This part closes the side of a drone's body where a removable wing meets it. Positions are x aft and z up from the body's datum. It bonds between two shells whose inner faces stand at z = 25 and -18 at x = 274, 27 and -20 at x = 330, 16 and -19 at x = 446, and 1 and -14 at x = 535. Two wing-tube sleeves pass through: 22 mm at (425, 1) and 14 mm at (510, -4.5). So do a connector with a 53 x 12.5 mm flange at (466, -4) and a locking tongue, 14 x 2 mm, at x = 330, z = -14 to -12. A lock block's tenon, 20 x 7 mm, sits directly above the tongue. An aluminium doubler, 2.5 mm thick, is bonded to the inner face from x = 404 to 528. The wing brings 136 N upward and 15 N m of twist. We need 240 a year.

Most of this rib is holes that must agree with the wing, so it is one flat 3 mm plywood plate, cut by laser in one setting. It runs from x = 202 to 612, and its edges follow both shells with room for glue.

The sleeve holes are 22.2 and 14.2 mm, which leaves 0.1 mm of glue all round. The tongue has 0.6 mm of play, so it locks the wing without fighting the tubes for position. The tenon's mortise is a close fit and opens into the tongue's slot.

The connector's window is 55 x 14.5 mm. Only 2.4 mm of wood is left between it and the larger sleeve. The twist therefore goes from sleeve to sleeve through the aluminium doubler, and the plywood mainly holds the shells. Two windows ahead of the sleeves save weight and keep rims of 9 to 14 mm above and below them.

CAD program (FreeCAD, mm):

```python
"""Body rib, drawn flat: x = 0 here is the body's x = 202, y is the body's z, and the thickness is centred on z = 0."""

import math

import FreeCAD as App
import Part
from FreeCAD import Vector

GLUE, RIM = 0.1, 0.08  # bond line, and half of it where two half shells meet
PLY = 3
ROOT_Y, SEAM, TIP_Y = 205, 0.5, 1004
ROOT_LEAD, SWEEP = 190, 28.6
DROOP, DROOP_FROM, DROOP_RUN = 20, 150, 225  # the nose hangs below the chord plane
STATIONS = (0, 0.02, 0.08, 0.18, 0.30, 0.44, 0.56, 0.66, 0.75, 0.84, 0.93, 0.99)
FOIL_TOP = (0.6, 1.8, 4.0, 5.7, 6.1, 5.0, 3.4, 1.7, 0, 0, 0, 0)  # per cent of the chord, with a reflexed tail
FOIL_BOTTOM = (0.6, 1.6, 3.0, 4.1, 4.5, 4.4, 4.1, 3.7, 3.2, 2.2, 1.0, 0.15)
WING_LINES = ((ROOT_Y + SEAM / 2, 650), (250, 647), (330, 652), (430, 668), (600, 714), (850, 781), (TIP_Y, 822))  # y, trailing edge
BODY_LINES = (  # y, leading edge, trailing edge, heights of the back, depths of the belly
    (0, -78, 775, (8, 41, 71, 88, 95, 96, 89, 80, 68, 57, 49, 40), (17, 34, 48, 60, 67, 69, 66, 62, 53, 45, 43, 38)),
    (17, -75, 775, (8, 41, 70, 87, 94, 95, 88, 78, 66, 55, 46, 37), (17, 34, 48, 60, 67, 69, 66, 61, 53, 44, 41, 35)),
    (33, -69, 766, (9, 40, 68, 85, 91, 92, 85, 76, 64, 51, 39, 26), (17, 34, 48, 59, 66, 68, 65, 60, 52, 42, 36, 26)),
    (47, -60, 724, (11, 39, 65, 80, 87, 88, 82, 73, 61, 44, 26, 9), (17, 33, 47, 58, 65, 66, 63, 60, 53, 41, 27, 10)),
    (62, -48, 704, (13, 38, 60, 74, 81, 82, 75, 66, 51, 29, 8, 0), (17, 32, 45, 55, 62, 64, 61, 57, 50, 35, 15, 1)),
    (80, -28, 692, (14, 35, 53, 65, 72, 72, 64, 53, 36, 14, 1, 0), (17, 30, 42, 52, 58, 59, 55, 50, 41, 25, 8, 1)),
    (97, 20, 684, (13, 29, 43, 55, 61, 59, 49, 37, 20, 4, 0, 0), (15, 27, 37, 47, 52, 50, 45, 39, 30, 16, 6, 1)),
    (114, 93, 676, (10, 21, 33, 44, 49, 44, 34, 23, 8, 0, 0, 0), (11, 20, 31, 39, 42, 39, 34, 28, 21, 12, 5, 1)),
    (136, 146, 667, (6, 14, 25, 35, 38, 32, 23, 14, 2, 0, 0, 0), (6, 13, 22, 29, 31, 28, 25, 21, 17, 11, 5, 1)),
    (168, 169, 656, (3, 9, 20, 28, 30, 25, 17, 9, 0, 0, 0, 0), (3, 8, 15, 21, 23, 22, 20, 18, 16, 11, 5, 1)))
JOINERS = ((425, 1, 20), (510, -4.5, 12))  # x, z, diameter
SLEEVE_PLAY = 0.1
SLEEVE_WALL = 0.9
LOCK_X = 330
LOCK_Z = -14
TONGUE_W = 14
TONGUE_T = 2
LOCK_BLOCK = (23, 20, 10)
LOCK_TENON = 7
PLUG_X = 466
PLUG_Z = -4
PLUG_WINDOW = (55, 14.5)
BODY_RIB_Y = ROOT_Y - (PLY + GLUE) / 2


def tan(degrees):
    return math.tan(math.radians(degrees))


def steps(a, b, count):
    return [a + (b - a) * k / count for k in range(count + 1)]


def fair(points, t):
    """The point at t (0 to 1) of the cubic B-spline that these control points draw."""
    spans = len(points) - 3
    k = min(int(t * spans), spans - 1)
    knots = [min(max(k + i - 3, 0), spans) / spans for i in range(8)]
    p = list(points[k:k + 4])
    for r in (1, 2, 3):
        for j in range(3, r - 1, -1):
            f = (t - knots[j]) / (knots[j + 4 - r] - knots[j])
            p[j] = [a + (b - a) * f for a, b in zip(p[j - 1], p[j])]
    return p[3]


def reach(points, axis, value):
    """Where along that curve a coordinate has this value."""
    line, low, high = [(p[axis],) for p in points], 0, 1
    rising = fair(line, low) < fair(line, high)
    for _ in range(22):
        middle = (low + high) / 2
        low, high = (middle, high) if (fair(line, middle)[0] < value) == rising else (low, middle)
    return low


def droop(x):
    return -DROOP * (max(DROOP_FROM - x, 0) / DROOP_RUN) ** 2


class Mould:
    """The inside face of one half shell. Its rows of control points follow each other along y; up is 1 or -1."""

    def __init__(self, net, up):
        self.net, self.up = net, up

    def row(self, v):
        return [fair(column, v) for column in zip(*self.net)]

    def frame(self, v, u):
        at, aside, ahead = [Vector(*fair(self.row(v + dv), u + du)) for dv, du in ((0, 0), (1e-5, 0), (0, 1e-5))]
        way = (aside - at).normalize()
        return at, (ahead - at).normalize().cross(way).normalize() * self.up

    def find(self, x, y):
        v = reach([row[0] for row in self.net], 1, y)
        return v, reach(self.row(v), 0, x)

    def height(self, x, y, offset=0):
        at, normal = self.frame(*self.find(x, y))
        return at.z + offset / normal.z + droop(x)


def lead(y):
    return ROOT_LEAD + (y - ROOT_Y) * tan(SWEEP)


def foil_row(y, front, back, heights, up):
    return [(front + s * (back - front), y, up * (h + RIM)) for s, h in zip((0, *STATIONS, 1), (0, *heights, 0))]


def wing_row(y, back, up):
    return foil_row(y, lead(y), back, [h * (back - lead(y)) / 100 for h in (FOIL_TOP if up > 0 else FOIL_BOTTOM)], up)


def body_net(up):
    half = [foil_row(y, front, back, top if up > 0 else bottom, up) for y, front, back, top, bottom in BODY_LINES]
    half.append(wing_row(ROOT_Y - SEAM / 2, WING_LINES[0][1], up))
    return [[(x, -y, z) for x, y, z in row] for row in half[:0:-1]] + half


BACK, BELLY = [Mould(body_net(up), up) for up in (1, -1)]
BEDDING = 1.3 * GLUE  # against a formed skin


def fitted(skins, a, b, thickness, count=24):
    """Upper and lower edge of a plate that stands between two skins on the line from a to b."""
    a, b = Vector(*a), Vector(*b)
    length = (b - a).Length
    way = (b - a).normalize()
    faces = [Vector(-way.y, way.x, 0) * (k * thickness / 2) for k in (-1, 1)]
    runs = [length * (t - 0.1 * math.sin(2 * math.pi * t)) for t in steps(0, 1, count)]

    def edge(skin, pick):
        return [(r, pick([skin.height(p.x, p.y, -BEDDING) for p in [a + way * r + f for f in faces]])) for r in runs]

    return edge(skins[0], min), edge(skins[1], max)


def spline(points):
    curve = Part.BSplineCurve()
    curve.interpolate(points)
    return curve.toShape()


def web(upper, lower):
    top = [Vector(x, z, 0) for x, z in reversed(upper)]
    bottom = [Vector(x, z, 0) for x, z in lower]
    return Part.Face(Part.Wire([
        spline(bottom),
        Part.makeLine(bottom[-1], top[0]),
        spline(top),
        Part.makeLine(top[-1], bottom[0]),
    ]))


def patch(x0, x1, y0, y1, radius=0):
    block = Part.makeBox(x1 - x0, y1 - y0, 2 * PLY, Vector(x0, y0, -PLY))
    if radius:
        block = block.makeFillet(radius, [e for e in block.Edges if e.BoundBox.ZLength > PLY])
    return block


def window(edges, x0, x1, rim=4.5):
    """A lightening hole between the two edges."""
    def near(edge):
        return [z for (x, z), (x_next, _), (x_last, _) in zip(edge, edge[1:] + edge[-1:], edge[:1] + edge) if x_next > x0 and x_last < x1]

    high, low = round(min(near(edges[0])) - rim), round(max(near(edges[1])) + rim)
    return patch(x0, x1, low, high, min(5, (high - low) / 2 - 0.5))


def disc(x, y, d):
    return Part.makeCylinder(d / 2, 2 * PLY, Vector(x, y, -PLY))


def plate(outline, cuts, thickness=PLY):
    board = outline.translated(Vector(0, 0, -thickness / 2)).extrude(Vector(0, 0, thickness))
    return board.cut(cuts)


def sleeve_holes(x0):
    return [disc(x - x0, z, d + 2 * (SLEEVE_PLAY + SLEEVE_WALL + GLUE)) for x, z, d in JOINERS]


def plug_hole(x0, size, radius):
    return patch(PLUG_X - x0 - size[0] / 2, PLUG_X - x0 + size[0] / 2, PLUG_Z - size[1] / 2, PLUG_Z + size[1] / 2, radius)


def root_holes(x0, play):
    """For the sleeves, the flange of the D-sub 9W4 and the lock's tongue, which has this play all round."""
    lock, half = LOCK_X - x0, TONGUE_W / 2 + play
    return [*sleeve_holes(x0), plug_hole(x0, PLUG_WINDOW, 2), patch(lock - half, lock + half, LOCK_Z - play, LOCK_Z + TONGUE_T + play)]


def slot(at, half, z0, z1):
    return patch(at - half, at + half, z0 - GLUE / 2, z1 + GLUE / 2)


BODY_RIB = ((202, BODY_RIB_Y), (612, BODY_RIB_Y))

edges, x0 = fitted((BACK, BELLY), *BODY_RIB, PLY), BODY_RIB[0][0]
mortise = slot(LOCK_X - x0, (LOCK_BLOCK[1] + GLUE) / 2, LOCK_Z + TONGUE_T, LOCK_Z + TONGUE_T + LOCK_TENON)

result = plate(web(*edges), [*root_holes(x0, 0.6), mortise, *[window(edges, a - x0, b - x0, 9) for a, b in ((280, 312), (352, 384))]])
Part.show(result)
```
